A fuel cell stack hangs from an anodised aluminium rail, and one of its end plates has to slide a little along that rail while staying screwed to it. This piece goes between screw and rail. The rail is 5 mm thick and lies on the end plate. Its slot is 6.3 mm wide and 10.3 mm long. An M4 x 12 button-head screw, 7.6 mm over the head, passes through the slot into a thread 8 mm deep in the end plate. The screw must be fully tight, yet the plate must move 2 mm either way. It carries about 49 N in a hard landing, pulling the plate away from the rail, with vibration in flight. No lubrication. 80 a year.

A tight screw would normally clamp the rail. Here the screw has to clamp something else, so the bush is a shouldered sleeve slightly taller than the rail is thick.

The 6 mm sleeve stands on the end plate and measures 5.1 mm under its flange. The screw tightens against it and leaves 0.1 mm for the 5 mm rail. In the slot it has 0.3 mm of play sideways and just over 2 mm of travel each way.

The screw's head alone would overlap the slot by only 0.65 mm a side. A flange of 12 mm, 1 mm thick, overlaps it by 2.85 mm and carries the stack. With 6.1 mm under the head, the screw still has 5.9 mm in the thread.

Phosphor bronze slides dry on anodised aluminium without seizing. The piece is turned, drilled 4.2 mm and parted from bar.

The model, in build123d:

```python
"""Rail bush. The screw tightens on it and leaves the rail free."""

from build123d import *

RAIL_T = 5
RAIL_BUSH_D = 6
RAIL_BUSH_BORE = 4.2


def outline(corners, plane=Plane.XY):
    """A sketch through corners (x, y) or (x, y, radius)."""
    with BuildSketch(plane) as sketch:
        with BuildLine():
            Polyline([c[:2] for c in corners], close=True)
        make_face()
        for x, y, radius in (c for c in corners if len(c) > 2):
            fillet(sketch.vertices().sort_by_distance((x, y, 0))[0], radius)
    return sketch.sketch


def half_section(*corners):
    """Radius and height of a turned piece's corners."""
    return outline(corners, Plane.XZ)


RAIL_BUSH_H = RAIL_T + 0.1


def rail_bush_profile():
    return [(RAIL_BUSH_D / 2, 0), (RAIL_BUSH_D / 2, RAIL_BUSH_H), (6, RAIL_BUSH_H), (6, RAIL_BUSH_H + 1)]


with BuildPart() as part:
    revolve(half_section((RAIL_BUSH_BORE / 2, 0), *rail_bush_profile(), (RAIL_BUSH_BORE / 2, RAIL_BUSH_H + 1)))

result = part.part
```
